Corrugated pool hose floats, and the first 0.8 m length behind a floor cleaner lifts with about 13 g, enough to tug at it. Cancel at least half of that without sinking the hose. The hose is 45 mm across its crests and 43.2 mm in its grooves, which repeat every 7 mm. Owners should be able to put the part on and take it off by hand, with the hose already joined up, and it must not creep along as the hose sways. It lies in chlorinated water and sun and will rub on a vinyl liner. Plan on 30,000 a year.

Going on from the side means a springy C, and the liner asks for something soft, so this is a thick TPU moulding. TPU is also heavier than water: about 48 cm³ at 1.2 g/cm³ leaves some 10 g of weight under water, three quarters of the hose's lift. No metal has to be moulded in.

The C is 66 mm across and 48 mm long, with a 7 mm wall. Its opening is 33 mm at the narrowest, at the lip, against a 45 mm hose, so it must spring apart to go on or come off. The opening flares outward to guide the hose in.

Five ribs ride on the crests, spread over 230° so that they hold the hose from more than half its round. At one end a lip 3 mm long and 44 mm in bore drops into a groove and stops creeping. The outer edges at both ends are rounded by 6 mm for the liner. The two long outer edges beside the opening are rounded by 2 mm: left plain, they would be sharp corners of about 70° that can rub on the liner. This rounding runs out over the rounded ends, and the short edge left there is sharper than a right angle only from about 2 mm inside the outer face, out of a flat liner's reach.

The part in CadQuery (millimetres):

```python
"""Hose weight. A springy C, open toward +X; ribs ride on the hose's crests, and the lip at its lower end drops into a groove."""

from math import radians, sqrt, tan
import cadquery as cq

DRAFT = 0.6
LEAD_IN = 0.6
HOSE_D = 45
WEIGHT_D = 66
WEIGHT_L = 48
WEIGHT_EDGE = 6
WEIGHT_JAW_EDGE = 2  # the long outer edges beside the opening, for the liner
WEIGHT_WALL, WEIGHT_LIP_D, WEIGHT_LIP_L, WEIGHT_RIB_T, WEIGHT_RIBS = 7, 44, 3, 3, (65, 122.5, 180, 237.5, 295)  # under water it takes three quarters of one hose section's lift
WEIGHT_GAP = 34
WEIGHT_FLARE = 20
K = tan(radians(DRAFT))


def turned(section):
    """A body of revolution about Z, from (radius, height) corners."""
    return cq.Workplane("XZ").polyline(section).close().revolve(360, (0, 0), (0, 1))


WEIGHT_SEAT_R = HOSE_D / 2 + 0.05


def weight_gap():
    """The flared opening by which the weight is pushed onto the hose."""
    gap = WEIGHT_GAP / 2
    jaw = sqrt(WEIGHT_SEAT_R ** 2 - gap ** 2) + 1
    mouth = gap + (WEIGHT_D - jaw) * tan(radians(WEIGHT_FLARE))
    plan = [(0, gap), (0, -gap), (jaw, -gap), (WEIGHT_D, -mouth), (WEIGHT_D, mouth), (jaw, gap)]
    top = cq.Plane(origin=(0, 0, WEIGHT_L / 2 + 1), xDir=(1, 0, 0), normal=(0, 0, -1))
    return cq.Workplane(top).polyline(plan).close().extrude(WEIGHT_L + 2, taper=DRAFT)


r, end, inner, lip = WEIGHT_D / 2, WEIGHT_L / 2, WEIGHT_D / 2 - WEIGHT_WALL, WEIGHT_LIP_D / 2
floor, lean = WEIGHT_LIP_L - end, WEIGHT_L * K
body = (
    turned([(lip + LEAD_IN, -end), (r - lean, -end), (r, end), (inner, end), (inner - lean, floor), (lip + LEAD_IN, floor), (lip, floor - LEAD_IN), (lip, LEAD_IN - end)])
    .edges("%CIRCLE")
    .filter(lambda e: e.radius() > r - 1)
    .fillet(WEIGHT_EDGE)
)

# the opening with its long outer edges rounded, in a blank a hair larger than the C, so that no faces coincide
jaws = turned([(0, -end - 0.5), (r - lean + 0.05, -end - 0.5), (r + 0.05, end + 0.5), (0, end + 0.5)]).cut(weight_gap())
jaws = jaws.edges().sort(lambda e: e.Center().x)[-2:].fillet(WEIGHT_JAW_EDGE)

rib = (
    cq.Workplane("XY", origin=(WEIGHT_SEAT_R + (WEIGHT_WALL - 1) / 2, 0, floor - 1))
    .placeSketch(cq.Sketch().rect(WEIGHT_WALL - 1, WEIGHT_RIB_T + lean).vertices().fillet(1))
    .extrude(WEIGHT_L - WEIGHT_LIP_L - 2, taper=DRAFT)
)
for angle in WEIGHT_RIBS:
    body = body.union(rib.rotate((0, 0, 0), (0, 0, 1), angle))

result = body.intersect(jaws)
```
